Users of a water-analysis instrument change its glass sparger by hand, and this nut squeezes the ferrule that seals and holds the glass. Measured up from the mouth of the fixed socket above it, the socket's male M18 × 1 thread runs from 0 to 7 mm and a hexagon begins at 9 mm; the ferrule, 15.7 mm across with a flat base, first touches its cone with that base 2.5 mm below the mouth, and the 12.7 mm glass neck passes through everything. The joint must seal at no more than 0.6 N m without tools and hold the glass against 25 N of gas force, at up to 200 °C, with the case wall 14 mm behind the axis; 500 are needed a year.

Only the ferrule may stop this nut, or the glass could feel tight and still leak. I therefore start its 6 mm of thread above a 4 mm long relief, 18.2 mm across. When the ferrule first touches, the nut's rim is still 1.5 mm short of the hexagon.

The floor has a 13 mm hole, which clears the neck by 0.15 mm all round and leaves a ledge (15.7 − 13) / 2 = 1.35 mm wide under the ferrule.

A 5 mm knurled band, 21.8 mm across, gives the grip. At 0.6 N m, finger and thumb each push with 600 / 21.8 = 28 N. The band clears the case wall by 14 − 10.9 = 3.1 mm.

It is turned from 316 stainless, which stands the heat and the wet. Stainless threads can seize on each other, so wear on this nut is still to be tested. It gets as hot as the socket, so the user must let it cool first.

The model, in OpenSCAD:

```openscad
// Sparger nut. z points up from its underside, which is 5 mm below the socket's mouth when the ferrule first touches.

$fn = 96;

SOCKET_THREAD = 18;
NUT_BORE = 13;
NUT_D = 21;
NUT_H = 12.5;
NUT_FLOOR = 2.5;
NUT_THREAD = 6;
NUT_RELIEF = 18.2;
NUT_KNURL = [3, 8];
eps = 0.01;

module rod(d, low, high) {
    translate([0, 0, low])
        cylinder(d = d, h = high - low);
}

// profile: [diameter, z] points
module turned(profile) {
    rotate_extrude()
        polygon([for (p = profile) [p[0] / 2, p[1]]]);
}

NUT_SIDE = [
    [NUT_D - 1, 0],
    [NUT_D, 0.5],
    [NUT_D, NUT_KNURL[0] - 0.4],
    [NUT_D + 0.8, NUT_KNURL[0]],
    [NUT_D + 0.8, NUT_KNURL[1]],
    [NUT_D, NUT_KNURL[1] + 0.4],
    [NUT_D, NUT_H - 0.3],
    [NUT_D - 0.6, NUT_H]
];

module nut() {
    difference() {
        turned(concat([[NUT_BORE, 0]], NUT_SIDE, [[NUT_BORE, NUT_H]]));
        rod(NUT_RELIEF, NUT_FLOOR, NUT_H - NUT_THREAD);  // the thread runs out here, so only the ferrule stops the nut
        rod(SOCKET_THREAD, NUT_H - NUT_THREAD - eps, NUT_H + eps);
    }
}

nut();
```
